The rear guard of a CNC lathe has a service opening, 760 mm wide and 372 mm high, and this part closes the lowest 131 mm of it against coolant thrown from inside, while another cover closes the rest. Measured from the opening's lower corners, M5 studs stand 15 mm outside each side, at heights of 10 and 110 mm, and reach 10 mm out of the wall; a rubber gasket, 1.5 mm thick when squeezed, lies on the wall, which is flat for 30 mm below the opening. Between the two covers is a seam of 1 mm, centred at 131 mm, where a foam strip 10 mm wide has to be pressed; the part comes off only with a tool, and 300 a year are needed.

Three edges of this cover rest on the wall, but the fourth crosses the open hole, and that edge decides the shape.

There the sheet is folded outward by 16 mm. The fold stiffens the edge over the 790 mm between the studs, where flat 1.9 mm sheet would bow and open the seam. It also offers a flat face for the 10 mm foam strip. Turned outward, it takes no room inside the guard.

The cover measures 816 x 150.5 mm. It laps the wall by 28 mm at the sides, which takes in the studs, and by 20 mm below, within the flat part of the wall. Its upper face stops 0.5 mm short of the seam's middle. Eleven 5.5 mm holes drop over the four side studs and seven more along the lower edge, and nuts hold it, so it needs a spanner to remove.

The lower edge needs nuts of its own. It is flat 1.9 mm sheet, and held only at the sides it would bow off the gasket over the same 790 mm, so that coolant that runs down the cover could seep out. The cover therefore has holes for seven more M5 studs, 10 mm below the opening and spaced evenly at 98.75 mm between the side studs. Reckoned as a beam on an elastic bed, the sheet spreads a nut's squeeze 2.36 x (206000 x 1.9³ x 1.8 / (3 x 4))^¼ = 51 mm to each side, on rubber 1.8 mm thick with a modulus of 4 N/mm², so the nuts keep the gasket squeezed all along. Four studs, 158 mm apart, would leave 56 mm loose between each pair. The guard's designer is asked to set the seven studs in the wall, and the gasket's designer to add 5.5 mm holes for them.

DC01 sheet is laser cut and needs a single fold. Powder coating protects it from coolant.

The model, in CadQuery:

```python
"""Lower rear cover, drawn where it stands on the machine: the opening's lower corners are at x = 1300 and 2060, z = 850; the wall's outer face is at y = 1310, and +Y points out of the guard."""

import cadquery as cq

T = 1.9
REAR_Y = 1310
REAR_HATCH_X, REAR_HATCH_Z, REAR_HATCH_SEAM = (1300, 2060), (850, 1222), 981
COVER_LAP, COVER_GASKET, COVER_SEAM, COVER_RIM = (28, 20), 1.5, 1, 16  # of the rear covers


def inset(span, gap):
    return span[0] + gap, span[1] - gap


def grid(us, vs):
    return [(u, v) for u in us for v in vs]


CLEARANCE = {3: 3.4, 4: 4.5, 5: 5.5, 6: 6.6, 8: 9, 10: 11, 12: 13.5, 16: 17.5}
LOWER_COVER_STUDS = grid(inset(REAR_HATCH_X, -15), (860, 960))
LOWER_COVER_STUDS += [(1285 + 98.75 * k, 840) for k in range(1, 8)]  # these keep the lower edge on its gasket

face, seam, span = REAR_Y + COVER_GASKET, REAR_HATCH_SEAM - COVER_SEAM / 2, inset(REAR_HATCH_X, -COVER_LAP[0])
bottom = REAR_HATCH_Z[0] - COVER_LAP[1]
middle = sum(span) / 2

# a fold stiffens the edge at the seam
cover = (
    cq.Workplane("YZ", origin=(span[0], 0, 0))
    .polyline([
        (face, bottom),
        (face, seam),
        (face + COVER_RIM, seam),
        (face + COVER_RIM, seam - T),
        (face + T, seam - T),
        (face + T, bottom),
    ])
    .close()
    .extrude(span[1] - span[0])
    .edges(cq.selectors.NearestToPointSelector((middle, face, seam)))
    .fillet(2 * T)
    .edges(cq.selectors.NearestToPointSelector((middle, face + T, seam - T)))
    .fillet(T)
)

holes = (
    cq.Workplane("XZ", origin=(0, face, 0))
    .pushPoints(LOWER_COVER_STUDS)
    .circle(CLEARANCE[5] / 2)
    .extrude(-T)
)

result = cover.cut(holes)
```
